The barrel of a small double-acting air cylinder joins two end caps and guides the piston's seals.

Requirements:
- Seals for a 9/16 in (14.29 mm) bore run in it at up to 500 mm/s.
- The piston is 15.75 mm long and travels 50.8 mm. It keeps 1.5 mm from each cap, plus 0.25 mm for play in the coupling.
- Each cap enters 6.6 mm on a 14.26 mm spigot. Near the spigot's foot a 30 degree cone narrows to 12.56 mm, 0.6 mm from the shoulder on which the barrel's end bears. An O-ring sits 3.5 to 5.5 mm from that shoulder.
- The joint is permanent and must hold 112 N of end thrust at 7 bar.
- Seals are pushed in through the open end without damage.
- Magnetic switches clamp outside and sense a magnet in the piston.
- 1,500 a year, in damp or oily surroundings.

Length follows from the stack: 50.8 + 15.75 + 2 x 6.6 + 2 x 1.5 + 0.25 = 83 mm.

Stainless 304 doesn't rust and lets the magnet's field through. The piece is cut from drawn tube, then honed inside and ground outside to 15.7 mm. The 0.7 mm wall sees only 0.7 x 14.29 / (2 x 0.705) = 7 MPa of hoop stress, so pressure doesn't set it.

A wall this thin has no room for a thread, but it rolls easily. The last 2.1 mm of each end is rolled down at 30 degrees on to the cap's cone, which locks it endways. The roll stops short of the O-ring, so the seal stays on a true bore.

Before rolling, each end has a 0.6 mm internal lead-in for the seals. It is cut at the cone's angle, so that after rolling it lies flat on the floor at the cone's foot.

CAD program (build123d, mm):

```python
"""Cylinder tube. Both ends are rolled down on to the caps' cones once the piston is in."""

import math
from build123d import *

BORE, BARREL_D, TUBE_L = 14.29, 15.7, 83
ROLL_L, ROLL_ANGLE = 2.1, 30  # each end of the tube is rolled down on to a solid cone of its cap
TUBE_LEAD_IN = 0.6  # for the seals; at the cone's angle, so that it comes to lie on the groove's floor
ROLL_SLOPE = math.tan(math.radians(ROLL_ANGLE))
ROLL_ROOT_R = BORE / 2 - (ROLL_L - TUBE_LEAD_IN) * ROLL_SLOPE


def half_section(points):
    """Sketch of a turned shape from its (radius, z) corners, to revolve about Z."""
    with BuildSketch(Plane.XZ) as section:
        with BuildLine():
            Polyline(*points, close=True)
        make_face()
    return section.sketch


def rolled_radius(z):
    """The outside of the tube's rolled cone, z from its end."""
    return BARREL_D / 2 - (ROLL_L - z) * ROLL_SLOPE


rolled = True

inner, outer = BORE / 2, BARREL_D / 2
if rolled:
    end = [(inner, ROLL_L), (ROLL_ROOT_R, TUBE_LEAD_IN), (ROLL_ROOT_R, 0), (rolled_radius(0), 0), (outer, ROLL_L)]
else:
    end = [(inner, TUBE_LEAD_IN), (inner + TUBE_LEAD_IN * ROLL_SLOPE, 0), (outer, 0)]
with BuildPart() as tube:
    revolve(half_section(end + [(r, TUBE_L - z) for r, z in reversed(end)]), Axis.Z)

result = tube.part
```
